Middle frame of an 80 mm square servo motor. Datum: shaft axis, front face z = 0; rear face z = 125, y up.

- Front shield: spigot 75.94 mm, 6 long; M4 screws at (-22, 35.4), (-35.4, -22), (22, -35.4), (35.4, 22).
- Rear shield: spigot 74.94 mm, 8.5 long; M4 at (±35.4, ±21).
- Steel stator: 76.09 mm, z 22 to 76, back grooves 3.1 wide and 1.1 deep every 30° from x. Its end parts are 73.6 mm to z 83, then 69 mm to z 91.
- Brake: 68 mm, z 91 to 118.
- Phase comb: 16.8 wide, up to y 35.6, z 83 to 105.
- Cable hood on top: M2.5 at x ±13, z 90.5 and 109.5; window 17 wide, z 88 to 112.3. M3 earth screw at x -11, z 102.2.
- M6 bolt heads, 10 mm, pass at (±31.8, ±31.8).

Peak torque 9.54 N m, stator up to 130 °C, water jets outside. 10,000 a year.

The section hardly changes along its length, so it is extruded in 6063-T6, sawn, and bored from both ends. Corner recesses of 9 mm radius leave 5.2 mm round each bolt's axis.

The 76 mm bore grips the stator by 0.09 mm. Spread evenly round a rigid stator, that is 70,000 × 0.09 / 76 = 83 MPa. But the wall goes from 1.8 mm behind the bolts to 8 mm in the ridges, and under the same pull the thin places stretch more. The wall averages 3.3 mm (taken as the mean of 1/t), so at 1.8 mm the stress is about 83 × 3.3 / 1.8 = 152 MPa. 6063-T6 yields at 170 MPa or more, so it holds, with little to spare. Heat loosens the grip, so a 2.98 mm hole at 240° takes a 3 mm dowel into a stator groove. It sits in a ridge, 7 mm deep, and carries 9.54 / 0.038 = 251 N.

From z 88 to 116 the bore stays at 71 mm. With 75 mm, the wall at x = 13 would be 4.8 mm, less than the 5.6 mm drill depth under the M2.5 threads. A channel 17.6 mm wide, out to radius 37.1, lets the phase comb through this land. The cores enter by a 16 × 19.3 mm port.

CAD program (CadQuery, mm):

```python
"""Housing. Sizes named *_AT, and the hood's "at", are distances behind the motor's flange face, which lies FLANGE_T (9 mm) ahead of the housing's front face, z = 0."""

import math
import cadquery as cq

FRAME = 80
FLAT_W, RECESS_R, RIDGE_R = 51, 9, 3  # the recessed corners leave room for M6 mounting bolts
TIE_A, TIE_B = 22, 35.4  # the shields' screws, along a flat and out from the axis
LEAD, SEAM = 0.5, 0.4  # lead-in chamfers, and the one along the body's joint
PITCH = {2.5: 0.45, 3: 0.5, 4: 0.7, 6: 1}
DRILL_POINT = 140
FLANGE_T = 9
EDGE_BREAK = 0.3
REAR_AT = 134
HOUSING_L = REAR_AT - FLANGE_T
STATOR_SEAT, REAR_BORE = 76, 75
LAND_BORE, LAND_AT, REAR_BORE_L = 71, 97, 9  # the wall stays thick under the power hood, for its blind threads
TIE_THREAD = 12
CHANNEL_W, CHANNEL_R = 17.6, 37.1  # extruded into that wall, as a way for the phase tabs
PORT_W = 16
PORT_L = 19.3
PORT_R = 2.5
PORT_AT = 102
EARTH_X = 11
EARTH_AT = 111.2
EARTH_DEPTH = 8
PIN_L = 8
PIN_AT = 43
PIN_ANGLE = 240
PIN_HOLE, PIN_SPOT_D, PIN_TIP_R = 2.98, 5, STATOR_SEAT / 2 - 1  # it lies flush with its spot face
REAR_TIE_A = 21
HOOD_SCREW_X = 13
HOOD_THREAD = 4.7
POWER_D = 9
POWER_HOOD = dict(at=92.5, length=31, roof=21.5, height=14, screws=(7, 26), arch=(11.8, 5.8), lead_z=6.6, leads=[(0, POWER_D)])
SHEET_T = 0.5
SHEETS = 108
STACK_AT = 31
STACK_L = SHEETS * SHEET_T


def polar(r, angle):
    return r * math.cos(math.radians(angle)), r * math.sin(math.radians(angle))


def lean(depth, angle):
    return depth * math.tan(math.radians(angle))


FRONT_SCREWS = [(-TIE_A, TIE_B), (-TIE_B, -TIE_A), (TIE_A, -TIE_B), (TIE_B, TIE_A)]
QUARTERS = [(1, 1), (-1, 1), (-1, -1), (1, -1)]
REAR_SCREWS = [(i * TIE_B, j * REAR_TIE_A) for i, j in QUARTERS]


def hood_screws(hood):
    return [(side * HOOD_SCREW_X, y) for y in hood["screws"] for side in (-1, 1)]


def drill_depth(size, thread):
    """Depth at full diameter of the tap drill under a blind thread."""
    return thread + 2 * PITCH[size]


STATOR_STOP = STACK_AT + STACK_L - FLANGE_T
HOUSING_CUT = [(STATOR_SEAT / 2 + LEAD, 0), (STATOR_SEAT / 2, 2 * LEAD), (STATOR_SEAT / 2, STATOR_STOP), (REAR_BORE / 2, STATOR_STOP), (REAR_BORE / 2, LAND_AT - FLANGE_T),
               (LAND_BORE / 2, LAND_AT - FLANGE_T)]
HOUSING_REAR_CUT = [(REAR_BORE / 2 + LEAD, HOUSING_L), (REAR_BORE / 2, HOUSING_L - 2 * LEAD), (REAR_BORE / 2, HOUSING_L - REAR_BORE_L), (LAND_BORE / 2, HOUSING_L - REAR_BORE_L)]


def turned(points):
    """A closed outline of (radius, z) points, revolved about the Z axis."""
    return cq.Workplane("XZ").polyline(points).close().revolve(360, (0, 0, 0), (0, 1, 0))


def inside(contour):
    """What a boring tool takes away."""
    return turned([*contour, (0, contour[-1][1]), (0, contour[0][1])])


def tapped_hole(size, thread):
    """A blind thread from z = 0 down, with the tap drill's end under it."""
    core, deep = (size - PITCH[size]) / 2, drill_depth(size, thread)
    return turned([(0, 0), (size / 2, 0), (size / 2, -thread), (core, -thread), (core, -deep), (0, -deep - lean(core, 90 - DRILL_POINT / 2))]).val()


def at_points(workplane, points, hole):
    return workplane.pushPoints(points).eachpoint(lambda loc: hole.moved(loc), True)


def reach(edge):
    """How far out an edge lies, along X or Y."""
    return max(abs(edge.Center().x), abs(edge.Center().y))


def extrusion():
    body = (
        cq.Workplane("XY")
        .rect(FRAME, FLAT_W)
        .extrude(HOUSING_L)
        .union(cq.Workplane("XY").rect(FLAT_W, FRAME).extrude(HOUSING_L))
    )
    body = body.edges("|Z").filter(lambda e: reach(e) < FRAME / 2 - 0.01).fillet(RECESS_R)
    body = body.edges("|Z").filter(lambda e: reach(e) > FRAME / 2 - 0.01).fillet(RIDGE_R)
    body = body.faces(">Z").edges().chamfer(SEAM)
    bore = (
        cq.Workplane("XY")
        .circle(CHANNEL_R)
        .extrude(HOUSING_L)
        .intersect(cq.Workplane("XY").box(CHANNEL_W, FRAME, HOUSING_L, centered=(True, False, False)))
        .union(cq.Workplane("XY").circle(LAND_BORE / 2).extrude(HOUSING_L))
        .edges("|Z")
        .filter(lambda e: abs(abs(e.Center().x) - CHANNEL_W / 2) < 0.01)
        .fillet(LEAD)
    )
    return body.cut(bore)


top = cq.Plane((0, FRAME / 2, -FLANGE_T), (-1, 0, 0), (0, 1, 0))  # its y is the distance behind the flange face
spot_face = cq.Plane((*polar(PIN_TIP_R + PIN_L, PIN_ANGLE), PIN_AT - FLANGE_T), (0, 0, 1), (*polar(1, PIN_ANGLE), 0))

housing = extrusion()
for contour in (HOUSING_CUT, HOUSING_REAR_CUT):
    housing = housing.cut(inside(contour))

tie_hole = tapped_hole(4, TIE_THREAD)
housing = housing.cut(at_points(cq.Workplane("XY"), FRONT_SCREWS, tie_hole.mirror("XY")))
housing = housing.cut(at_points(cq.Workplane("XY", origin=(0, 0, HOUSING_L)), REAR_SCREWS, tie_hole))

port = (
    cq.Workplane(top)
    .center(0, PORT_AT + PORT_L / 2)
    .rect(PORT_W, PORT_L)
    .extrude(-EARTH_DEPTH)
    .edges("|Y")
    .fillet(PORT_R)
)
earth = cq.Workplane(top).center(EARTH_X, EARTH_AT).circle(3 / 2).extrude(-EARTH_DEPTH)
housing = housing.cut(port).cut(earth)

housing = (
    housing.cut(cq.Workplane(spot_face).circle(PIN_SPOT_D / 2).extrude(PIN_L))
    .copyWorkplane(cq.Workplane(spot_face))
    .pushPoints([(0, 0)])
    .cskHole(PIN_HOLE, PIN_HOLE + 2 * EDGE_BREAK, 90, PIN_L)
)

hood_points = [(x, POWER_HOOD["at"] + y) for x, y in hood_screws(POWER_HOOD)]
housing = housing.cut(at_points(cq.Workplane(top), hood_points, tapped_hole(2.5, HOOD_THREAD)))

result = housing
```
